- Standing axle of a hub motor in a robot's drive wheel: the wheel turns round it.
- Datum: the wheel's mid-plane, z outward.
- Two 6003 bearings (bore 17 mm) at z 12 to 22 and -22 to -12. Their inner rings slide on; a wave washer, 0.8 mm high when loaded, preloads the inboard one from its outboard side.
- Stator hub: bore 20 mm, pressed on from outboard, z -2 to 10.5, with a 6 x 6 x 10 mm key.
- Arm: holds z -64 to -34 in a slot 17.04 mm wide. Its flat roof lies 6 mm above the axis, and a flat bar closes it 6 mm below.
- The motor's leads, 5 mm thick in their sleeve, start inboard of the stator and leave at the inboard end.
- Loads: 500 N at the mid-plane on bumps; 17 N m of motor torque.
- 6,000 a year, indoors.

Bearings and stator need round, concentric seats, so the axle is turned from C45, milled and then ground. Blackening adds almost nothing to the fits.

Both journals are 16.99 mm, a sliding fit for the inner rings. The stator's seat is 20.04 mm for the press fit. A 22 mm collar from z -11.2 to -2 stops the stator on one side and backs the wave washer on the other.

Flats 12 mm apart meet the slot's roof and the bar, and stop the axle from turning. A 7.5 mm bore runs in from the inboard end. The leads reach it through a 7 x 10 mm slot in the collar, opposite the keyway, so the two cuts do not weaken the same side.

The weakest loaded section is at the arm's edge: 500 N x 34 mm = 17 N m on about 310 mm³ gives 55 MPa. The motor's torque adds a smaller shear; together they stay far below C45's yield.

The model, in CadQuery:

```python
"""Axle."""

import math
import cadquery as cq

SIDES = (1, -1)  # the flats face +x and -x
TRACK = 390
BEARING_BORE = 17
BEARING_W = 10
BEARING_AT = 12
AXLE_SEAT, AXLE_COLLAR, AXLE_FLATS, AXLE_BORE, BORE_END = 20, 22, 12, 7.5, 1
JOURNAL, STATOR_SEAT = BEARING_BORE - 0.01, AXLE_SEAT + 0.04  # ground to g6, on which the standing inner rings slide, and to s6
WAVE_H = 0.8
COLLAR_AT = WAVE_H - BEARING_AT
STATOR_AT = -2
KEY_W, KEY_L, KEY_AT, KEYWAY_DEEP = 6, 10, 4.5, 3.5  # DIN 6885 A
LEAD_SLOT_W, LEAD_SLOT_L, LEAD_SLOT_AT = 7, 10, -4.5  # opens through the collar, beside the stator's hub
LEAD_IN = 0.5
ARM_X = 146
ARM_W = 30
AXLE_END, FLATS_END = ARM_X - ARM_W / 2 - TRACK / 2, ARM_X + ARM_W / 2 - TRACK / 2


def tan(angle):
    return math.tan(math.radians(angle))


def turned(*corners):
    """A solid of revolution about z from (radius, z) corners."""
    return cq.Workplane("XZ").polyline(corners).close().revolve(360, (0, 0), (0, 1))


def axle_corners():
    r, seat, end = JOURNAL / 2, STATOR_SEAT / 2, BEARING_AT + BEARING_W
    return [(r - LEAD_IN, AXLE_END), (r, AXLE_END + LEAD_IN), (r, COLLAR_AT), (AXLE_COLLAR / 2, COLLAR_AT), (AXLE_COLLAR / 2, STATOR_AT),
            (seat, STATOR_AT), (seat, BEARING_AT - LEAD_IN), (seat - LEAD_IN, BEARING_AT), (r, BEARING_AT), (r, end - LEAD_IN), (r - LEAD_IN, end)]


axle = turned((0, AXLE_END), *axle_corners(), (0, BEARING_AT + BEARING_W))

bore = turned((0, AXLE_END), (AXLE_BORE / 2 + 0.75, AXLE_END), (AXLE_BORE / 2, AXLE_END + 0.75),
              (AXLE_BORE / 2, BORE_END), (0, BORE_END + AXLE_BORE / 2 * tan(20)))

flats = (
    cq.Workplane("XY", origin=(0, 0, FLATS_END))
    .pushPoints([(side * (AXLE_FLATS / 2 + 5), 0) for side in SIDES])
    .rect(10, 30)
    .extrude(-50)
)

keyway_floor = AXLE_SEAT / 2 - KEYWAY_DEEP
keyway = (
    cq.Workplane("YZ", origin=(keyway_floor, 0, KEY_AT))
    .slot2D(KEY_L, KEY_W, 90)
    .extrude(15 - keyway_floor)
)

lead_slot = (
    cq.Workplane("YZ", origin=(-15, 0, LEAD_SLOT_AT))
    .slot2D(LEAD_SLOT_L, LEAD_SLOT_W, 90)
    .extrude(14)
)

result = axle.cut(bore).cut(flats).cut(keyway).cut(lead_slot)
```
